A short roller conveyor feeds cartons to a robot and ends at a cabinet. One part has to join the two and stop the carton. Datum: middle of the cabinet's rear face at floor level; x across, y away from the cabinet, z up.

- Cabinet: M6 threads at x ±210, z 738.
- Conveyor side plates: inner faces at x ±232, starting at y 4, with M6 clearance holes at y 22, z 722 and 738. Their screws come from outside.
- Rollers: tops at z 800; the first one's surface begins at y 36.
- Cartons of 5 kg arrive at 0.4 m/s. The gripper's finger comes down on the cabinet side to z 829.
- A carton sensor, 40 x 30 x 20, looks up before the first roller. It has two M3 threads 24 apart.
- The conveyor's near end weighs about 190 N, cartons included.
- Dry hall; 60 a year.

Joining two side plates to one flat face asks for a U, so I bend it from a single 3 mm S235 blank: a web against the cabinet and two flanges 34 deep inside the conveyor's sides. The flanges end 2 mm before the first roller. It is laser cut, bent twice and powder coated.

The web runs from z 708 to 812. Its top stands 12 above the rollers, enough to catch a carton's lower edge, and 17 below the gripper's finger. The carton's energy is only 0.5 x 5 x 0.4² = 0.4 J.

The conveyor's screws come from outside, and a loose nut behind the flange would be hard to hold once the rollers are in, so each flange has two 8.7 mm holes for pressed-in M6 nuts. Two plain 6.6 mm holes take the cabinet's screws. The sensor sits on the web's inner face at z 725. Its two holes are countersunk on the cabinet side, so that the heads lie flush there.

The part in CadQuery (millimetres):

```python
"""End stop."""

import cadquery as cq

SIDES = (-1, 1)
CLEAR = {3: 3.4, 6: 6.6}
SUNK_HEAD = 2.24  # ISO 10642: head over thread diameter
CLINCH = {6: (8.7, 11, 4)}  # self-clinching nuts: hole, body, height

DECK_Z = 800

CABINET_L = 1580
CABINET_HALF = 232
POST_X = 210
BAND_SCREW_Z = 738
CONVEYOR_L = 1076
CHANNEL_T = 3
CHANNEL_ZS = (705, 812)
CHANNEL_SCREW_ZS = (722, 738)
CONVEYOR_Y = CABINET_L + 4 + CONVEYOR_L / 2
CHANNEL_END = CONVEYOR_L / 2 - 18
HEAD_SCREW_Y = CONVEYOR_Y - CHANNEL_END - CABINET_L
CARTON_SENSOR_Z, CARTON_SENSOR_SCREW_XS, STOP_LIP = 725, (-12, 12), 12  # the sensor looks up before the first roller

FLANGE = 34
BEND_R = 3  # inner radius


def make_end_stop():
    """Ties the conveyor to the cabinet's posts, and stops the carton below the fixed finger's tip."""
    z0 = CHANNEL_ZS[0] + 3
    height = DECK_Z + STOP_LIP - z0

    inside = (
        cq.Workplane("XY", origin=(0, CHANNEL_T, z0))
        .box(2 * (CABINET_HALF - CHANNEL_T), FLANGE - CHANNEL_T, height, centered=(True, False, False))
        .edges("|Z and <Y")
        .fillet(BEND_R)
    )
    part = (
        cq.Workplane("XY", origin=(0, 0, z0))
        .box(2 * CABINET_HALF, FLANGE, height, centered=(True, False, False))
        .edges("|Z and <Y")
        .fillet(BEND_R + CHANNEL_T)
        .cut(inside)
    )

    # screws to the posts
    part = (
        part.copyWorkplane(cq.Workplane("XZ"))
        .pushPoints([(side * POST_X, BAND_SCREW_Z) for side in SIDES])
        .hole(CLEAR[6])
    )
    # clinch nuts, through both flanges
    part = (
        part.copyWorkplane(cq.Workplane("YZ", origin=(CABINET_HALF, 0, 0)))
        .pushPoints([(HEAD_SCREW_Y, z) for z in CHANNEL_SCREW_ZS])
        .hole(CLINCH[6][0])
    )
    # countersunk screws of the carton sensor
    return (
        part.copyWorkplane(cq.Workplane("XZ"))
        .pushPoints([(x, CARTON_SENSOR_Z) for x in CARTON_SENSOR_SCREW_XS])
        .cskHole(CLEAR[3], round(SUNK_HEAD * 3 + 0.6, 1), 90)
    )


result = make_end_stop()
```
